We need the leg that stands between a rear caster and the deck of a 50 kg indoor robot. Take the caster's flat seat as datum. The caster has an M10 stem, 20 mm long, with a locking patch, and its swivel barrel is 30 mm across. The deck's underside lies 141 mm above the seat, parallel to it. The deck is 6 mm thick, with a 9 mm hole on the same axis.

If the robot rocks back, each leg carries 300 N. A caster that strikes a door sill adds 150 N level. Both act at the wheel's axle, 60 mm below the seat and 22 mm off the leg's axis. Stay within 17 mm of the axis: the battery slides past on one side, and a panel stands close behind. Twenty a year, in dry rooms.

The leg is a spacer that must also stand up to a side blow. At the deck, 150 N × 201 mm + 300 N × 22 mm = 37 N m. A solid 30 mm bar sees 37,000 / 2650 = 14 MPa there, so strength is no issue.

The joint matters more. On a face 30 mm wide, the screw must hold at least 37 N m / 15 mm = 2.5 kN, or the leg tips on its edge; an M8 does that easily. The same 30 mm matches the caster's barrel and leaves 2 mm to the room limit.

I turn it from 6061 bright bar: 141 mm long, faced square, with 0.5 mm chamfers. The foot has an M10 thread 23 mm deep, so the 20 mm stem seats before it bottoms. The head has an M8 thread 22 mm deep for a screw through the deck. Both threads lie on the axis, so the piece needs no milling.

CAD program (CadQuery, mm):

```python
"""Back leg."""

import cadquery as cq

PITCH = {8: 1.25, 10: 1.5}  # ISO metric coarse
DECK_Z = 231
CASTER_H = 90
CASTER_STEM = 20

END_THREAD = 22  # depth of M8
d, long = 30, DECK_Z - CASTER_H


def tap(body, face, size, depth):
    """A blind threaded hole, with its core drilled three pitches deeper."""
    pitch = PITCH[size]
    return (
        body.faces(face).workplane(origin=(0, 0, 0)).hole(size, depth)
        .faces(face).workplane(origin=(0, 0, 0)).hole(size - pitch, depth + 3 * pitch)
    )


def make_back_leg():
    """A back leg takes the caster's stem at its foot."""
    leg = cq.Workplane("XY").circle(d / 2).extrude(long).edges("%CIRCLE").chamfer(0.5)
    leg = tap(leg, "<Z", 10, CASTER_STEM + 3)
    return tap(leg, ">Z", 8, END_THREAD)


result = make_back_leg()
```
